- Ties the lower edge of a robot's thin side skirt to the hull wall, between two wheels.
- The wall's outer face and the skirt's inner face are parallel and 164.5 mm apart. Both are steel.
- Two M6 screws come through the skirt from outside, 52 apart and 244 above the ground. They need threads that hold without a spanner behind.
- The skirt's edge is at 228. Between its wheel arches it is 84 wide at 232 and 95 at 244.
- The tyres on either side leave 103 at a height of 232, and more above.
- A switch housing hangs behind the skirt, down to 285.
- Load: a hand pushing on the skirt, taken as 200 N.
- Mud, stones and water jets.
- 9,600 a year.

This is a spacer with two faces to fix, so a channel of 1.52 mm S235 is enough. At 9,600 a year the blank and its two holes come from one compound die, and a brake folds both legs.

The top is 164.5 mm long and fills the gap exactly. At 74 mm wide it stays inside the 84 mm of skirt between the arches and leaves over 14 mm to each tyre. Both legs are 36 mm and point down. The inner one gives a weld on the wall; the outer one lies behind the skirt.

The outer leg has two 8.7 mm holes for M6 clinch nuts, 52 mm apart and 24 below the top. The top then lies at 268 mm, under the switch housing. A 200 N push at the screws bends the top with 200 x 23 mm = 4.6 N m. Over 28 mm³ that is about 165 MPa, below the yield of 235.

CAD program (build123d, mm):

```python
"""Skirt bracket. From the tub wall at y = 0 out to the skirt; its top at z = 0."""

from build123d import *

SKIN = 1.52
BEND = 2
SIDES = (-1, 1)
HULL_OUT = 366
SKIRT_SCREW_Z, SKIRT_SCREW_PITCH = 244, 52
BRACKET_W, BRACKET_TOP_Z, BRACKET_LEG = 74, 268, 36
TUB_OUT = 200
CLINCH = {4: (5.4, 7.9, 2), 5: (6.4, 8.7, 2), 6: (8.7, 11, 4)}  # hole, body, height


def outline(points, plane=Plane.XY):
    """A closed outline; a third number rounds that corner."""
    with BuildSketch(plane) as sketch:
        Polygon(*[p[:2] for p in points], align=None)
        for p in points:
            if len(p) > 2 and p[2]:
                fillet(sketch.vertices().sort_by_distance((*p[:2], 0))[0], p[2])
    return sketch.sketch


def bent(line, thickness, radius):
    """The outline of a bent sheet that has one face on the line and its thickness to the left."""
    points = [Vector(p) for p in line]
    ways = [(b - a).normalized() for a, b in zip(points, points[1:])]
    near, far = [], []
    for p, a, b in zip(points, ways[:1] + ways, ways + ways[-1:]):
        turn = a.cross(b).Z
        q = p + Vector(-(a + b).Y, (a + b).X) * thickness / (1 + a.dot(b))
        radii = (0, 0) if abs(turn) < 1e-9 else (radius + thickness, radius) if turn > 0 else (radius, radius + thickness)
        near.append((p.X, p.Y, radii[0]))
        far.append((q.X, q.Y, radii[1]))
    return near + far[::-1]


def circles(points, diameter, plane=Plane.XY):
    with BuildSketch(plane) as sketch:
        with Locations(*points):
            Circle(diameter / 2)
    return sketch.sketch


reach = HULL_OUT - SKIN - TUB_OUT
with BuildPart() as bracket:
    extrude(outline(bent([(reach, -BRACKET_LEG), (reach, 0), (0, 0), (0, -BRACKET_LEG)], SKIN, BEND), Plane.YZ), BRACKET_W / 2, both=True)
    holes = [(way * SKIRT_SCREW_PITCH / 2, SKIRT_SCREW_Z - BRACKET_TOP_Z) for way in SIDES]
    extrude(circles(holes, CLINCH[6][0], Plane.XZ.offset(-reach)), SKIN, mode=Mode.SUBTRACT)

result = bracket.part
```
